A sample chamber has a temperature sensor that clips to the rim of a beaker. Between runs it needs a place to hang where a hand finds it through the door. In mm, x is from the chamber's centreline, y from the cabinet's front face, z from the bench.

- Offer the clip an upright edge like a beaker's rim, at most 2 mm thick, with its top at z 250. The clip is 10 mm wide and pinches 13 to 17 mm below that top.
- The sensor's sheath hangs at x 90, y 44, and the clip holds it 7 mm in front of the edge's face.
- Fix to the steel right wall, inner face at x 158.8. The wall is flat and bare from y 12 to y 54, where a foam lining begins.
- The door opening ends at x 103.
- Lifting the sensor off takes 0.6 N.
- Splashes and wiping with ethanol; bare hands pass close by.
- 1,500 pieces a year.

The clip wants a beaker's rim, so I give it a plain blade standing out from the wall. It is an angle of 1.2 mm mild steel, laser-cut, bent once, tumbled to take off sharp edges, spot-welded and powder-coated with the cabinet. Tumbling alone would leave the blade's two free corners square, and they could scratch a hand that reaches past them. So both are rounded to 3 mm in the laser-cut blank; the top edge stays straight under the whole clip.

The blade reaches 76.8 mm from the wall, to x 82. That is 8 mm past the sheath's centre and 3 mm past the clip's edge. It is 22 mm high, so the clip's pinch, at most 17 mm down, still lands on metal.

On edge it is stiff against the lift: 0.6 N × 69 mm = 41 N mm on 1.2 × 22² / 6 = 97 mm³ is 0.4 N/mm².

The welding flange is 20 mm long and turns forward, to y 32. Turned back, it would run under the foam lining, which starts less than 2 mm behind the blade.

CAD program (build123d, mm):

```python
"""Sensor holder.

The origin is on the heel of the bend, at the wall and halfway up the blade.
x runs from the wall along the blade, y down, z forward along the welding flange.
"""

from build123d import *

WIDTH = 320
SHEET = 1.2
BEND_R = 1.2
INSIDE = WIDTH / 2 - SHEET
SENSOR_AT = (90, 44, 255)
HOLDER_H = 22
HOLDER_R = 3
foot = INSIDE - SENSOR_AT[0] + 8
upright = 20
length = HOLDER_H

with BuildPart() as p:
    with BuildSketch(Plane.XZ) as s:
        Polygon((0, 0), (foot, 0), (foot, SHEET), (SHEET, SHEET), (SHEET, upright), (0, upright), align=None)
        fillet(s.vertices().sort_by_distance((SHEET, SHEET, 0))[0], BEND_R)
        fillet(s.vertices().sort_by_distance((0, 0, 0))[0], BEND_R + SHEET)
    extrude(amount=length / 2, both=True)
    fillet(p.edges().filter_by(Axis.Z).group_by(Axis.X)[-1], HOLDER_R)  # the blade's free corners, for passing hands

result = p.part
```
